This cover closes the left flank and shoulder of a demolition robot, over tank and hoses. One person lifts it off by hand, 65 mm up and then outward. 150 a year.

Datum: slew axis, x rearward, y out from the middle, heights from the floor.

- Turret: turns within a radius of 290 up to height 722. Above that, its roofs and rails sweep over the cover, out to a radius of 375.
- Steel top panel: its edge lies at y = 110, behind the turret.
- Two bows carry the cover. At x = 350 the seat runs from y = 114, height 660, to y = 280, height 650. At x = 590 it runs from y = 114, height 813, to y = 230, height 803.
- Skirt below: outer face at y = 381, top edge at height 409 along the middle.
- Nose cover in front: outer face at y = 381, rear edge at x = -192. The side cover laps over it as far as x = -300, where it is about 473 high.
- Behind: tail cover, outer face at y = 381, and steel rear panel, whose front lies at x = 670.
- Two catches are bonded inside the lower edge at x = -90 and 300.
- Tank: x = 260 to 640, out to y = 358, 581 high, and 660 high behind x = 555. Its return filter stands 664 high at x = 435, y = 282, its breather 716 high at x = 590, y = 262.

The body may be 780 mm wide. Sun, rain, dust and knocks.

A large, light shell that takes sun and knocks, 150 times a year, suits thermoforming: one mould half, and trimming by router. ASA keeps its colour outdoors. The wall is drawn as 4 mm throughout, but forming stretches the sheet. At x = 350, 274 mm of height become about 496 mm of surface, 1.8 times as much, so a 4 mm sheet would end near 2.2 mm. The sheet must start at 8 mm, which leaves about 4.4 mm on average there. It is formed over a male mould, so that the inside fits skirt and bows. Where the flank hardly stretches, its outside may then reach y = 389, within the 390 allowed. But what stays in the flank is missing above it: if its flat 190 mm kept all 8 mm, the other 84 mm of height would have to make 306 mm of shoulder and top, only about 2.2 mm thick. So the hot sheet must be blown into a bubble before the mould moves in, which spreads the stretch, and the first shells must be measured over shoulder and top.

The mould opens sideways, so every face must be seen from the left. The flank is square to that direction. The top rises 20 to 25 mm toward the middle, which gives it 3 to 5° of draft. Shoulder and crown are rounded by 40 and 60 mm, so the sheet does not thin out at a sharp edge. A shallow recess in the flank, up to 7 mm deep, has sloping walls that release too.

Height grows toward the rear, over tank and bows. The outside is drawn at y = 385. Along the middle, the lower edge laps 18 mm over the skirt, so water runs off outside. Trimmed edges leave 12 mm to the turret and 2 mm to the top panel. No screw holes are needed, as catches and bows hold it.

The part in build123d (millimetres):

```python
"""Left side cover. X runs rearward from 110 mm behind the slew axis, so the brief's x is X + 110; the left side has negative Y; Z is the height above the floor."""

import math
from functools import cache
from build123d import *

def polar(r, angle, about=(0, 0)):
    return about[0] + r * math.cos(math.radians(angle)), about[1] + r * math.sin(math.radians(angle))


HALF_WIDTH = 385
SLEW_X = -110
COVER_WALL = 4
TURRET_OPENING = 302  # radius of the covers' opening round the turret
FLANK = [(-480, 428, 340, 464, 484), (-360, 461, 340, 495, 515), (-240, 492, 340, 526, 546), (-120, 522, 339, 555, 575), (0, 550, 335, 582, 602),
         (120, 576, 328, 611, 631), (240, 601, 316, 652, 672), (360, 625, 296, 724, 744), (480, 648, 272, 804, 828), (600, 668, 262, 820, 845)]
SHOULDER_R, CROWN_R = 40, 60
SCOOP = [(-112, 474), (-96, 446), (260, 426), (260, 530)]  # floor of the recess in the side cover: x, z
SCOOP_DEPTH = 7
COVER_INNER = 112  # y of the side cover's inner edge
COVER_TRIM = [(-300, 391, 8), (282, 391, 30), (335, 452, 70), (510, 480, 8), (537, 660, 0), (554, 735, 100), (554, 860, 0), (-410, 860, 0), (-410, 470, 0), (-352, 456, 30)]  # x, z, corner radius


def rounded(corners):
    """A polygon; a corner (x, y, r) is rounded with that radius."""
    points, runs = [Vector(c[0], c[1]) for c in corners], []
    for k, here in enumerate(points):
        radius = corners[k][2] if len(corners[k]) > 2 else 0
        back, on = (points[k - 1] - here).normalized(), (points[(k + 1) % len(points)] - here).normalized()
        half = math.radians(back.get_angle(on)) / 2
        leg = radius / math.tan(half)
        runs.append((here + back * leg, here + (back + on).normalized() * (radius / math.sin(half) - radius), here + on * leg) if radius else (here,))
    return closed(runs)


def closed(runs):
    """The face inside corners and three-point arcs that straight lines join."""
    edges = []
    for run, following in zip(runs, runs[1:] + runs[:1]):
        if len(run) == 3:
            edges.append(Edge.make_three_point_arc(*run))
        if (following[0] - run[-1]).length > 1e-6:
            edges.append(Edge.make_line(run[-1], following[0]))
    face = Face(Wire(edges))
    return face if face.normal_at().Z > 0 else -face


def beside(line, gaps):
    """The open polyline that lies to the left of another, each segment by its gap."""
    points = [Vector(*p) for p in line]
    lefts = [Vector(0, 0, 1).cross((b - a).normalized()) for a, b in zip(points, points[1:])]
    moved = [points[0] + lefts[0] * gaps[0]]
    for point, m, n, g, h in zip(points[1:], lefts, lefts[1:], gaps, gaps[1:]):
        c = m.dot(n)
        moved.append(point + (m * (g - c * h) + n * (h - c * g)) / (1 - c * c))
    return [(p.X, p.Y) for p in moved + [points[-1] + lefts[-1] * gaps[-1]]]


def pad(sketch, start, end, plane=Plane.XY, mode=Mode.ADD):
    """Extrudes a sketch between two levels above a plane."""
    extrude(plane.offset(start) * sketch, amount=end - start, dir=plane.z_dir, mode=mode)


@cache
def flank(depth):
    """The left half of the body, less a skin of that depth."""
    lines = [[(-HALF_WIDTH, 250), (-HALF_WIDTH, shoulder), (-y, crown), (0, top)] for _, shoulder, y, crown, top in FLANK]
    with BuildPart() as part:
        sections = []
        for k, line in enumerate(lines):
            before, after = max(k - 1, 0), min(k + 1, len(lines) - 1)
            gaps = []
            for n in range(3):  # a face that slopes along the body is thicker in its section
                normal = Vector(0, 0, 1).cross((Vector(*line[n + 1]) - Vector(*line[n])).normalized())
                rise = sum((Vector(*lines[after][m]) - Vector(*lines[before][m])).dot(normal) for m in (n, n + 1)) / 2
                gaps.append(-depth * math.hypot(1, rise / (FLANK[after][0] - FLANK[before][0])))
            foot, shoulder, crown, top = beside(line, gaps)
            sections.append(Plane.YZ.offset(FLANK[k][0]) * rounded([(depth, foot[1] - depth), (depth, top[1]), (*crown, CROWN_R - depth), (*shoulder, SHOULDER_R - depth), (foot[0], foot[1] - depth)]))
        loft(sections)
        add(scoop(depth), mode=Mode.SUBTRACT)
    return part.part


def scoop(depth, ramp=2.8, above=6):
    """The recess in the flank, deepest at its front, with sloping walls."""
    front, rear = SCOOP[0][0], SCOOP[2][0] - 30
    floor = Plane(origin=(0, -HALF_WIDTH + depth + SCOOP_DEPTH * rear / (rear - front), 0), x_dir=(rear - front, -SCOOP_DEPTH, 0), z_dir=(-SCOOP_DEPTH, front - rear, 0))
    wider, height = depth * (math.hypot(1, ramp) - ramp), SCOOP_DEPTH + above
    rims = [beside(SCOOP[-1:] + SCOOP + SCOOP[:1], [-gap] * 5)[1:-1] for gap in (wider, wider + ramp * height)]
    return Solid.make_loft([(floor.offset(level) * rounded(rim)).outer_wire() for level, rim in zip((0, height), rims)], True)


def cover_plan():
    """The side cover from above: it stops short of the top panel and of the turret."""
    meets = SLEW_X + math.sqrt(TURRET_OPENING ** 2 - COVER_INNER ** 2)
    arc = [Vector(meets, -COVER_INNER), Vector(*polar(TURRET_OPENING, -60, (SLEW_X, 0))), Vector(SLEW_X, -TURRET_OPENING)]
    return closed([[Vector(-500, -400)], [Vector(620, -400)], [Vector(620, -COVER_INNER)], arc, [Vector(-500, -TURRET_OPENING)]])


@cache
def make_left_side_cover():
    with BuildPart() as part:
        add(flank(0))
        pad(rounded(COVER_TRIM), 0, 400, Plane.XZ, Mode.INTERSECT)
        pad(cover_plan(), 300, 900, mode=Mode.INTERSECT)
        add(flank(COVER_WALL), mode=Mode.SUBTRACT)
    return part.part


result = make_left_side_cover()
```
